Behind the suction mouth of a pool cleaning robot, something has to stop loosened dirt from slipping away under the floor. The mouth is 150 mm wide; the robot's floor behind it is flat, 2.5 mm thick, about 270 mm wide and may be pierced, and its underside runs 12 mm above the pool's surface. The part starts no closer than 2 mm behind the mouth's rear edge, must pass tile edges and small stones in both directions without lifting the robot, works in chlorinated water, and should be replaceable by hand; 40,000 are needed a year.

The part has to nearly reach the pool yet give way, so I make it a soft lip, injection moulded in TPE. It is 230 mm wide, 40 mm more than the mouth on each side, to catch what the brushes throw outward.

The lip reaches 10.5 mm down, which leaves 1.5 mm to the surface: dirt is held back, but the lip doesn't drag on a flat floor. It thins from about 2.2 mm at its root to 1.2 mm at the tip, so when a tile edge pushes its tip, the bend spreads over the lip's upper half instead of gathering at the root, and the taper also releases it from the mould.

A 2 mm flange lies against the floor. Five studs of 3 mm, spaced 52.5 mm apart, pull through holes in the floor and hold behind it with 4 mm heads. They need no screws or tools, and being soft they strip out of the mould without slides.

CAD program (OpenSCAD, mm):

```openscad
// Scraper, drawn upside down: z = 0 is the floor's underside and z points to the pool. The mouth lies toward -y, its rear edge at y = -9.

$fn = 96;

WALL = 2.5;  // housings
FLOOR_Z = 12;
SCRAPER_LONG = 230;
STUD_D = 3;

// A pull-through stud under z = 0, for a wall of this thickness.
module stud(grip) {
    r = STUD_D / 2;
    rotate_extrude()
        polygon([
            [0, 0.5], [r, 0.5], [r, -grip], [r + 0.5, -grip],
            [r + 0.5, -grip - 0.5], [r - 0.4, -grip - 2], [0, -grip - 2]
        ]);
}

scraper_studs = [for (k = [-2:2]) k * (SCRAPER_LONG - 20) / 4];

module scraper() {
    translate([-SCRAPER_LONG / 2, 0, 0])
        rotate([90, 0, 90])
            linear_extrude(SCRAPER_LONG)
                polygon([
                    [4, 0], [4, 2], [-4, 2],
                    [-4.4, FLOOR_Z - 1.5], [-5.6, FLOOR_Z - 1.5], [-6.4, 0]
                ]);
    for (x = scraper_studs)
        translate([x, 0, 0])
            stud(WALL);
}

scraper();
```
